Design the rear wall, underside and dust chute of a sweeper's filter box. y runs rearward, z up from the floor, x from the middle.

The side walls are 778 mm apart inside; the rear face is y 1400 and the rim z 1357. The hopper's roof seals underneath on foam 18 mm wide, along a 35° slope rising rearward through y 1202, z 632. Air rises there through a 700 × 170 mm duct, and shaken dust falls back. The chute starts under the lower shelf, just ahead of its opening, at y 1098, z 807.

Two filters, 718 × 317 × 110 mm, slide in from behind above shelves at z 810 and 1020. They need 125 mm of height, and ride on 4.8 mm rails. Lifting wedges 6.4 mm thick enter at x ±345, on the shelf. Hatches take M8 weld nuts at x ±381, 62 mm above each shelf. A fan exhausts at x 106, z 1265; a 184 × 126 mm bag door sits at x −268, z 1270. 1,200 a year.

Dust must slide, and air must not leak, so chute, underside and back are one sheet with three bends rather than three sheets with seams. It is 3.04 mm S235, laser-cut, bent and welded into the box.

A short lip meets the shelf, and from it the chute falls at 51°. The underside then follows the hopper's 35° slope. Between the bend and the duct 28 mm is left, enough for the 18 mm foam. That strip slopes back to the chute, so the bend is a gutter 13 mm deep: about 0.2 l of dust will stay in it, and more will heap up the chute, before the rest slides over into the duct. It must be brushed out through the duct when the filters are serviced, with the hopper up and propped.

Each filter opening is 719.6 mm wide, 0.8 mm more than the filter on each side. Its sill stands 4.8 mm above the shelf, level with the rails, and drops at both ends to let the wedges in. The weld nuts centre in 10.5 mm holes.

The fan blows out through 18 slots of 110 × 9 mm, about 175 cm² together. The bag door has 4 mm of room all round.

CAD program (FreeCAD, mm):

```python
"""Filter box back. Dust chute, underside and back of the box."""

import math
import FreeCAD as App
import Part
from FreeCAD import Vector

X = Vector(1, 0, 0)
Z = Vector(0, 0, 1)
SIDES = (1, -1)


def polar(length, angle):
    return Vector(length * math.cos(math.radians(angle)), length * math.sin(math.radians(angle)), 0)


def side_view(x=0):
    """The plane at x, with the machine's y and z as its axes."""
    return App.Placement(Vector(x, 0, 0), App.Rotation(Vector(1, 1, 1), 120))


def front_view(y=0):
    """The plane at y, with the machine's x and z as its axes; it looks forward."""
    return App.Placement(Vector(0, y, 0), App.Rotation(X, 90))


def both(*points):
    """The points on the left side, then their twins on the right."""
    return [(side * p[0], *p[1:]) for side in SIDES for p in points]


def directions(points):
    """The unit vectors that come to each point of an open line, and those that leave it."""
    ways = [(b - a).normalize() for a, b in zip(points, points[1:])]
    return ways[:1] + ways, ways + ways[-1:]


def beside(points, gap):
    """The open line that runs gap to the left of the given one."""
    return [p + Z.cross(come + go) * (gap / (1 + come.dot(go))) for p, come, go in zip(points, *directions(points))]


THIN = 1.9
SHEET = 3.04
PLATE = 4.76
HEAVY = 6.35
THICK = 9.53
BEND = {THIN: 2.5, SHEET: 4, PLATE: 6, HEAVY: 8, THICK: 13}  # inside radius on the brake
WELD_HOLE = 10.5
SILL, SEAL_SLOPE = Vector(893, 300, 0), 47  # the face that the hopper shuts against
SEAL_GAP = 8
HOPPER_KNEE = 625
ROOF_SLOPE = 35
MOUTH = [SILL + polar(SEAL_GAP, SEAL_SLOPE - 90) + polar(run, SEAL_SLOPE) for run in (0, (HOPPER_KNEE - SILL.y + SEAL_GAP * math.cos(math.radians(SEAL_SLOPE))) / math.sin(math.radians(SEAL_SLOPE)))]
EAVES = MOUTH[1] + polar(SEAL_GAP, ROOF_SLOPE + 90)
DUCT_FACE = App.Placement(Vector(0, EAVES.x, EAVES.y), App.Rotation(X, ROOF_SLOPE))  # the filter box's underside, against which the hopper's roof shuts
DUCT = (-350, 350, 46, 216)
BOX_HALF = 392
BOX_BACK = 1400
BOX_RIM = 1357
BOX_SLOPE_TOP = EAVES + polar((BOX_BACK - EAVES.x) / math.cos(math.radians(ROOF_SLOPE)), ROOF_SLOPE)
CHUTE = (Vector(1098, 788, 0), EAVES + polar(18, ROOF_SLOPE))  # leads dust to the duct at 51 degrees
FILTER = (718, 317)
FILTER_HIGH = 110
WEDGE_X = 345
WEDGE_HIGH = 10
FILTER_PLAY = 0.8
FILTER_LEVELS = (810, 1020)
FILTER_ROOM = WEDGE_HIGH + FILTER_HIGH + PLATE
FAN_Z = 1185
HATCH_SCREWS = both((381, 0))
FAN_X = 106
VAC_X = -268
BAG_DOOR = (184, 126, 6)
BAG_Z = 1270


def rounded(corners):
    """A face through corners (u, v) or (u, v, radius)."""
    points, spans = [Vector(c[0], c[1], 0) for c in corners], []
    for k, corner in enumerate(corners):
        here, radius = points[k], corner[2] if len(corner) > 2 else 0
        if not radius:
            spans.append((here, None, here))
            continue
        back, on = (points[k - 1] - here).normalize(), (points[(k + 1) % len(points)] - here).normalize()
        half = back.getAngle(on) / 2
        reach = radius / math.tan(half)
        middle = here + (back + on).normalize() * (radius / math.sin(half) - radius)
        spans.append((here + back * reach, middle, here + on * reach))
    edges = []
    for (start, middle, end), (following, _, _) in zip(spans, spans[1:] + spans[:1]):
        if middle is not None:
            edges.append(Part.Arc(start, middle, end).toShape())
        if (following - end).Length > 1e-6:
            edges.append(Part.LineSegment(end, following).toShape())
    return Part.Face(Part.Wire(edges))


def Symmetric(*half):
    """An outline given by its half on the side of positive u."""
    return rounded([*half, *[(-c[0], *c[1:]) for c in half[::-1] if c[0]]])


def Span(u0, u1, v0, v1, radius=0):
    """A rectangle between two values of u and two of v."""
    return rounded([(u0, v0, radius), (u1, v0, radius), (u1, v1, radius), (u0, v1, radius)])


def Strip(thick, *points):
    """The section of a bent sheet: one face runs through the points, and the thickness lies to their left."""
    radius = BEND[thick]
    near, far = [], []
    for point, other, come, go in zip(points, beside(points, thick), *directions(points)):
        turn = come.cross(go).z
        bent = abs(turn) > 1e-9
        near.append((point.x, point.y, bent * (radius + thick * (turn > 0))))
        far.append((other.x, other.y, bent * (radius + thick * (turn < 0))))
    return rounded(near + far[::-1])


def disc(u, v, radius):
    """A round face about (u, v)."""
    return Part.Face(Part.Wire(Part.makeCircle(radius, Vector(u, v, 0))))


def slot(u, v, length, width):
    """A face with round ends about (u, v), length long overall."""
    r, h = width / 2, length / 2 - width / 2
    a, b = Vector(u - h, v - r, 0), Vector(u + h, v - r, 0)
    c, d = Vector(u + h, v + r, 0), Vector(u - h, v + r, 0)
    return Part.Face(Part.Wire([
        Part.LineSegment(a, b).toShape(),
        Part.Arc(b, Vector(u + h + r, v, 0), c).toShape(),
        Part.LineSegment(c, d).toShape(),
        Part.Arc(d, Vector(u - h - r, v, 0), a).toShape(),
    ]))


def extruded(face, plane, amount):
    """The face, drawn in XY, made amount thick and set on the plane."""
    solid = face.extrude(Vector(0, 0, amount))
    solid.Placement = plane
    return solid


opening, sill = FILTER[0] / 2 + FILTER_PLAY, WEDGE_X - HEAVY
section = Strip(SHEET, Vector(CHUTE[0].x, FILTER_LEVELS[0] - SHEET, 0), *CHUTE, BOX_SLOPE_TOP, Vector(BOX_BACK, BOX_RIM, 0))
back = extruded(section, side_view(SHEET - BOX_HALF), 2 * (BOX_HALF - SHEET))
back = back.cut(extruded(Span(*DUCT, 15), DUCT_FACE, SHEET))

holes = []
for z in FILTER_LEVELS:  # the filters slide in here, over a sill as high as their rails
    holes.append(Symmetric((sill, z + PLATE), (sill, z - 0.3), (opening, z - 0.3), (opening, z + FILTER_ROOM)))
    for x, _ in HATCH_SCREWS:
        holes.append(disc(x, z + FILTER_ROOM / 2, WELD_HOLE / 2))
for column in range(3):  # the fan's exhaust
    for row in range(6):
        holes.append(slot(FAN_X + 130 * (column - 1), FAN_Z + 80 + 22 * (row - 2.5), 110, 9))
door_u, door_v = BAG_DOOR[0] / 2 + 4, BAG_DOOR[1] / 2 + 4
holes.append(Span(VAC_X - door_u, VAC_X + door_u, BAG_Z - door_v, BAG_Z + door_v, 14))  # for the door of the wand's bag
back = back.cut([extruded(hole, front_view(BOX_BACK), SHEET) for hole in holes])

result = back
Part.show(result)
```
